A gearbox must swing a connecting-rod pin on a 62 mm radius to press a welding ram down, with up to 350 N m and with 6.3 kN at the pin, in both directions of turn; 25 are needed a year. From the gearbox's axis, its 80 mm output flange has a 40 mm pilot standing 6 mm proud and eight places on a 63 mm circle, seven with M6 threads and one with a 6 mm dowel hole in line with the pin, and the pin has a 22 mm press-fit shank 19 mm long. The rod sweeps past 22 mm in front of the flange, and the ram rises to 66 mm below the axis.

Only 22 mm lie between flange and rod, so the crank is 20 mm thick and its screw heads are sunk below the face. That thickness also holds the pin's whole 19 mm shank.

The 43 mm hub radius leaves 6 mm of steel outside the screw counterbores and stays clear of the ram. The eye keeps 13 mm round the pressed pin, and straight flanks join the two.

Friction carries the torque. Seven screws at 31.5 mm radius with a friction of 0.15 need 350 / (0.0315 × 0.15 × 7) = 10.6 kN each, which class 12.9 gives with a margin. The 40 mm bore centres the crank on the pilot, and a dowel sets its angle. The dowel's seat is blind, so the pin can't walk out towards the rod.

C45 is strong enough and mills well. At 25 a year a forging die would not pay. The part is blackened.

CAD program (build123d, mm):

```python
"""Crank. Lies on the gearbox's output flange and points along +x."""

import math
from build123d import *

CRANK_R = 62
OUTPUT_CIRCLE, OUTPUT_PILOT = 63, 40
CRANK_DOWEL = (6, 20)
DIAMOND_L = 7
RAM_T = 20
PIN_SEAT_D = 22
CLEARANCE = {3: 3.4, 4: 4.5, 5: 5.5, 6: 6.6, 8: 9, 10: 11, 12: 13.5}
COUNTERBORE = {4: 8, 5: 10, 6: 11, 8: 15, 10: 18, 12: 20}
LEAD_IN = 0.5
UP = (0, 0, 1)
DOWN = (0, 0, -1)
RIGHT = (1, 0, 0)
BACK = (0, 1, 0)
CUT = Mode.SUBTRACT


def at(point, way=UP, across=None):
    """A place whose z axis points along way."""
    return Location(Plane(origin=point, x_dir=across or (BACK if way[0] else RIGHT), z_dir=way))


def polar(radius, angle):
    return radius * math.cos(math.radians(angle)), radius * math.sin(math.radians(angle))


def bolt_circle(diameter, count, start=0):
    return [polar(diameter / 2, start + 360 * k / count) for k in range(count)]


def outline(*corners):
    """A sketch through corners (u, v); a third number rounds that corner, or chamfers it if negative."""
    points, cuts, edges = [Vector(*c[:2]) for c in corners], [], []
    for k, (p, corner) in enumerate(zip(points, corners)):
        size = corner[2] if len(corner) > 2 else 0
        a, b = (points[k - 1] - p).normalized(), (points[(k + 1) % len(points)] - p).normalized()
        half = math.radians(a.get_angle(b)) / 2
        back = size / math.tan(half) if size > 0 else -size
        crown = p + (a + b).normalized() * (size / math.sin(half) - size) if size > 0 else None
        cuts.append((p + a * back, crown, p + b * back))
    for (start, crown, end), following in zip(cuts, cuts[1:] + cuts[:1]):
        if (end - start).length > 1e-6:
            edges.append(Edge.make_line(start, end) if crown is None else Edge.make_three_point_arc(start, crown, end))
        if (following[0] - end).length > 1e-6:
            edges.append(Edge.make_line(end, following[0]))
    face = Face(Wire(edges))
    return face if face.normal_at().Z > 0 else -face


def holes(spots, way, *steps):
    """Holes into a face that looks along way; steps are (diameter, depth) down their wall."""
    corners = [(0, 0), *[(d / 2, -depth) for d, depth in steps], *([(0, -steps[-1][1])] if steps[-1][0] else [])]
    tool = Solid.revolve(Plane.XZ * outline(*corners), 360, Axis.Z)
    with Locations(*[at(p, way) for p in spots]):
        add(tool, mode=CUT)


def drill_point(diameter, depth):
    return (diameter, depth), (0, depth + diameter / 2 / math.tan(math.radians(59)))


def pilot_size(diameter):
    return round(diameter - (0.2 if diameter <= 13 else 0.5), 1)


def reamed(spots, way, diameter, depth, blind=False):
    """Fitting holes with a lead-in."""
    end = [(pilot_size(diameter), depth), *drill_point(pilot_size(diameter), depth + 2)] if blind else []
    holes(spots, way, (diameter + 2 * LEAD_IN, 0), (diameter, LEAD_IN), (diameter, depth), *end)


def counterbored(spots, way, size, depth):
    holes(spots, way, (COUNTERBORE[size], 0), (COUNTERBORE[size], size + 0.5), (CLEARANCE[size], size + 0.5), (CLEARANCE[size], depth))


def on_z(z, spots):
    return [(x, y, z) for x, y in spots]


OUTPUT_SCREWS = bolt_circle(OUTPUT_CIRCLE, 8)[1:]  # the first place takes the dowel

hub, eye = 43, 24
flank = math.degrees(math.acos((hub - eye) / CRANK_R))
(hx, hy), (ex, ey) = polar(hub, flank), polar(eye, flank)
with BuildPart() as part:
    with BuildSketch():
        with BuildLine():
            ThreePointArc((hx, hy), (-hub, 0), (hx, -hy))
            Line((hx, -hy), (CRANK_R + ex, -ey))
            ThreePointArc((CRANK_R + ex, -ey), (CRANK_R + eye, 0), (CRANK_R + ex, ey))
            Line((CRANK_R + ex, ey), (hx, hy))
        make_face()
    extrude(amount=RAM_T)
    reamed([(0, 0, RAM_T)], UP, OUTPUT_PILOT, RAM_T)
    reamed([(CRANK_R, 0, RAM_T)], UP, PIN_SEAT_D, RAM_T)
    reamed([(OUTPUT_CIRCLE / 2, 0, 0)], DOWN, CRANK_DOWEL[0], CRANK_DOWEL[1] - DIAMOND_L, blind=True)
    counterbored(on_z(RAM_T, OUTPUT_SCREWS), UP, 6, RAM_T)

result = part.part
```
